Two yokes, one above and one below, close the magnetic circuit of a 630 kVA, 50 Hz transformer over three limbs at 325 centres.

Each limb is a stepped stack of sheets. It is 140 wide over the middle 158 of its depth, 130 out to 186, 120 to 204, 100 to 228, 80 to 244 and 50 to 260. The outer limbs end in 45° mitres, the centre limb in a 90° point on the yoke's centreline.

From that centreline, 75 is free on either side. Sleeved rods pass the ends at 426 from the middle. They draw clamps onto the yoke's two faces, 260 apart, with 5 kN each.

The windings work at 11.55 V a turn. The whole core, about 720 kg, may lose 810 W unloaded. It runs in oil at up to 100 °C for decades. We build 1000 yokes a year.

Loss comes first: 810 W over 720 kg is 1.1 W/kg. That calls for thin grain-oriented steel, here 0.23, slit to six widths, sheared and stacked.

The yoke repeats the limb's steps, so the flux stays in its own packet and crosses from sheet to sheet only at the joints. The stack has 324 cm², about 314 of it steel: 11.55 / (4.44 x 50 x 0.0314) = 1.66 T.

This steel carries flux well only along its grain. The ends are therefore cut at 45°, where the flux turns from yoke to limb, and a 90° notch, 70 deep, takes the centre limb's point. Square joints would send flux across the grain in the corners.

If all sheets of a packet ended in one plane, the flux would have to jump an open gap at every joint. At 45°, a gap of 0.2 takes 1.66 / 1.41 / (4π x 10⁻⁷) x 0.0002 = about 190 ampere-turns, more than the steel of a whole limb. The sheets are therefore stacked in a step lap: in turn they lie 4 and 2 to the left, in the middle, and 2 and 4 to the right, so that neighbouring sheets bridge each joint. In each layer the upper yoke's sheet shifts the opposite way to the lower's. The program draws the stack as one solid, with every sheet in its middle place.

The limbs have to match, which is asked of their designer: the outer limbs' sheets shift up or down by the same 2 and 4, and the centre limb's points are cut as far off its middle, to follow the notches. The outer limbs' tips then stand up to 4 past the yoke's outer edge, where 5 is free.

The widest sheets are 790 long on the outer edge, which leaves 31 to the rods' sleeves, or 27 where they are shifted by 4, and 140 high, which leaves 5 on either side. There are no bolt holes, as the clamps pull from outside. A 13.5 hole for an M12 would take a tenth of a 140 strip.

The part in FreeCAD (millimetres):

```python
"""Yoke."""

import FreeCAD as App
import Part
from FreeCAD import Vector

LIMB_PITCH = 325
PACKETS = [(140, 79), (130, 93), (120, 102), (100, 114), (80, 122), (50, 130)]  # strip width, half the stack; 314 cm2 net


def outline(points):
    """A closed outline."""
    corners = [Vector(x, 0, z) for x, z in points]
    return Part.Face(Part.makePolygon(corners + corners[:1]))


strip = lambda h: [(-LIMB_PITCH - h, -h), (LIMB_PITCH + h, -h), (LIMB_PITCH - h, h), (h, h), (0, 0), (-h, h), (h - LIMB_PITCH, h)]

# Every sheet is drawn in its middle place; in the stack they lie at -4, -2, 0, 2 and 4 along x in turn
packets = []
for width, depth in PACKETS:
    face = outline(strip(width / 2)).translated(Vector(0, -depth, 0))
    packets.append(face.extrude(Vector(0, 2 * depth, 0)))

result = packets[0].multiFuse(packets[1:]).removeSplitter()
Part.show(result)
```
